- One of two shiny grey eyes on the front of a toy drone's body.
- Its seat is a half-round scoop of 1.6 mm radius, open to the top and the front. The datum is the scoop's centre.
- A vertical hole, 1.35 across, runs down from the scoop's floor to 3.1 below the datum, on its axis, and opens into the hollow body there.
- The scoop's back wall is 0.8 behind that axis.
- It's dropped in from above by hand and glued; it should find its own position.
- A fingernail may pull at it with 10 N, and it gets scuffed in crashes.
- 200,000 a year.

The scoop is open above and the hole is vertical, so the eye is a bead on a downward peg. The bead is a 3.0 mm ball cut flat behind. The flat stands 0.12 mm off the back wall and keeps the eye from turning while the glue sets.

The peg is 1.2 mm across, which leaves 0.075 mm of glue all round. About 1.5 mm of it lies in the hole below the scoop: π × 1.2 × 1.5 = 5.7 mm² of joint, so a 10 N pull makes 1.8 MPa of shear. A pull to the front is worse: it acts 1.6 mm above the hole and bends the peg with 16 N·mm, which over a section modulus of 0.17 mm³ is 94 MPa, and PC yields at about 60. So glue must also fill the gap behind the bead: the flat is 2.7 mm across, or 5.6 mm², and takes the 10 N at 1.8 MPa. A small chamfer at the tip helps it in.

Grey PC gives the gloss and doesn't chip in a crash. The mould parts along the peg, with the gate on the peg's tip, where the hole hides the mark.

The part in CadQuery (millimetres):

```python
"""Eye lens. A bead with a flat back, on a peg.

The front faces -Y. The brief's datum is the bead's centre, which lies at y = -0.4 here.
"""

import cadquery as cq

EYE_D = 3.0
PEG_D, PEG_L, PEG_AT = 1.2, 3.1, 0.4

bead = cq.Workplane("XY", origin=(0, -PEG_AT, 0)).sphere(EYE_D / 2)
back = (
    cq.Workplane("XY", origin=(0, 0.28, 0))
    .box(2 * EYE_D, EYE_D, 2 * EYE_D, centered=(True, False, True))
)
peg = (
    cq.Workplane("XZ", origin=(0, -PEG_AT, 0))
    .polyline([(0, 0), (PEG_D / 2, 0), (PEG_D / 2, 0.3 - PEG_L), (PEG_D / 2 - 0.15, -PEG_L), (0, -PEG_L)])
    .close()
    .revolve(360, (0, 0, 0), (0, 1, 0))
)
lens = bead.cut(back).union(peg)

result = lens
```
